We clamp the foot of a steel leaf spring to the back of a glass-filled nylon housing. I need the threaded piece that the two clamp screws pull against, inside the housing.

The screws are M4 x 12, 16 mm apart on the leaf's centre line. The clamp's upper edge is 7 mm above the upper screw. They pass through 4 mm of steel and a 2.5 mm nylon wall, and arrive square to the wall. The pocket behind the wall is 12.7 mm wide and about 31 mm long, centred on the screws. A sliding tube passes in front of the pocket, 6 mm from the wall at the nearest end, which is the lower one; from there the wall slopes away from the tube by 8 degrees.

Allow 17 N m of bending at the joint: 12 from a 48 N load 0.25 m ahead, and 5 from a 235 N cable 22 mm ahead. It falls to a fraction of that at every arm stroke. The joint gets taken apart for repairs. We build 2,000 of these joints a year.

Threads cut in nylon would creep and wear out with repeated repairs, so one steel plate holds both threads. It is 304 stainless, 4 mm thick, cut by laser and then drilled and tapped in a jig.

The lower screw is the worse loaded. Prying about the clamp's upper edge, it takes 17,000 x 23 / (23² + 7²) = 680 N. Four millimetres of M4 thread give 5.7 turns, ample for that. The screws reach 5.5 mm past the wall, so they fill the thread and stand 1.5 mm beyond it. The plate stays 2 mm clear of the tube, but the lower screw's end only about 1.2 mm, so no longer screw may go in.

At 12 x 28 mm the plate nearly fills its pocket. That spreads the screws' pull over the nylon, and the pocket's sides keep the plate from turning while a screw is driven. Having both holes in one piece also keeps their 16 mm spacing when the leaf is off. The corners have a 2 mm radius.

CAD program (FreeCAD, mm):

```python
"""Nut plate. It lies on the pocket's wall at z = 0, with the tube toward +z.
y runs up from the leaf's lower end, so the screws are at y = 7 and 23."""

import FreeCAD as App
import Part
from FreeCAD import Vector

CLAMP_LONG = 30
CLAMP_PITCH = 16
NUT_PLATE_WIDE = 12
NUT_PLATE_THICK = 4
CLAMP_HOLES = [(CLAMP_LONG + side * CLAMP_PITCH) / 2 for side in (-1, 1)]

plate = Part.makeBox(NUT_PLATE_WIDE, CLAMP_LONG - 2, NUT_PLATE_THICK, Vector(-NUT_PLATE_WIDE / 2, 1, 0))
corners = [e for e in plate.Edges if e.BoundBox.ZLength > NUT_PLATE_THICK / 2]
plate = plate.makeFillet(2, corners)

for s in CLAMP_HOLES:
    plate = plate.cut(Part.makeCylinder(2, NUT_PLATE_THICK + 2, Vector(0, s, -1)))

result = plate
Part.show(result)
```
